A long, narrow ABS air chamber feeds the five digits of an exercise glove, and this part shuts its open top for good. From the chamber's rim, which is 53 × 7 mm outside with 1.3 mm walls, the nearest airway begins 2.75 mm down, while the case's ceiling is 1.6 mm above, with two ribs at 1.35 mm. It must hold +150 and -80 kPa without a leak for the glove's life, it is never opened again, and 20,000 are needed a year.

Air at 150 kPa on an opening of 50.4 × 4.4 mm lifts the lid with about 33 N. That is little, but a leak anywhere stops the glove, so I want a long joint more than a strong one. Since it never opens, I mould it in the chamber's own ABS and cement it with solvent.

The plate is 1.2 mm thick and covers the rim. Below it a spigot goes 2 mm into the chamber with 0.05 mm of gap all round, close enough for solvent to fill. The cement thus seals on two faces, and the spigot's sides alone, some 185 mm², carry the load at 0.2 MPa. It ends 0.75 mm above the airways.

A solid spigot would make the lid 3.2 mm thick and let it sink. I hollow it from the outside by 2 mm, which leaves a floor of 1.2 mm. The spigot's lower edge is chamfered to find the opening.

CAD program (FreeCAD, mm):

```python
"""Distributor lid. Solvent-cemented all round, on the chamber's rim and on its own hollow spigot."""

import math

import FreeCAD as App
import Part
from FreeCAD import Vector

DRAFT = 1
LEAD_IN = 0.3
CHAMBER_L = 53
CHAMBER_W = 7
CHAMBER_WALL = 1.3
LID_T, LID_SPIGOT, CEMENT_GAP = 1.2, 2, 0.05
CHAMBER_R = 1.5
CHAMBER_INNER_R = 0.8


def rounded_rectangle(length, width, radius, z):
    x, y = length / 2, width / 2
    cx, cy = x - radius, y - radius
    up = Vector(0, 0, 1)
    return Part.Wire([
        Part.makeLine(Vector(-cx, -y, z), Vector(cx, -y, z)),
        Part.makeCircle(radius, Vector(cx, -cy, z), up, 270, 360),
        Part.makeLine(Vector(x, -cy, z), Vector(x, cy, z)),
        Part.makeCircle(radius, Vector(cx, cy, z), up, 0, 90),
        Part.makeLine(Vector(cx, y, z), Vector(-cx, y, z)),
        Part.makeCircle(radius, Vector(-cx, cy, z), up, 90, 180),
        Part.makeLine(Vector(-x, cy, z), Vector(-x, -cy, z)),
        Part.makeCircle(radius, Vector(-cx, -cy, z), up, 180, 270),
    ])


def slot(length, width, z):
    radius = width / 2
    cx = length / 2 - radius
    up = Vector(0, 0, 1)
    return Part.Wire([
        Part.makeLine(Vector(-cx, -radius, z), Vector(cx, -radius, z)),
        Part.makeCircle(radius, Vector(cx, 0, z), up, -90, 90),
        Part.makeLine(Vector(cx, radius, z), Vector(-cx, radius, z)),
        Part.makeCircle(radius, Vector(-cx, 0, z), up, 90, 270),
    ])


length, width = (size - 2 * (CHAMBER_WALL + CEMENT_GAP) for size in (CHAMBER_L, CHAMBER_W))
lid_inset = LID_T * math.tan(math.radians(DRAFT))
spigot_inset = LID_SPIGOT * math.tan(math.radians(DRAFT))

lid = Part.makeLoft([
    rounded_rectangle(CHAMBER_L, CHAMBER_W, CHAMBER_R, 0),
    rounded_rectangle(CHAMBER_L - 2 * lid_inset, CHAMBER_W - 2 * lid_inset, CHAMBER_R - lid_inset, LID_T),
], True, True)

spigot = Part.makeLoft([
    rounded_rectangle(length, width, CHAMBER_INNER_R, 0),
    rounded_rectangle(length - 2 * spigot_inset, width - 2 * spigot_inset,
                      CHAMBER_INNER_R - spigot_inset, -LID_SPIGOT),
], True, True)
end_edges = [e for e in spigot.Edges if abs(e.CenterOfMass.z + LID_SPIGOT) < 1e-4]
spigot = spigot.makeChamfer(LEAD_IN, end_edges)

slot_l, slot_w = length - 2 * LID_T, width - 2 * LID_T
hollow = Part.makeLoft([
    slot(slot_l, slot_w, LID_T),
    slot(slot_l - 2 * spigot_inset, slot_w - 2 * spigot_inset, LID_T - LID_SPIGOT),
], True, True)

result = lid.fuse(spigot).removeSplitter().cut(hollow)
Part.show(result)
```
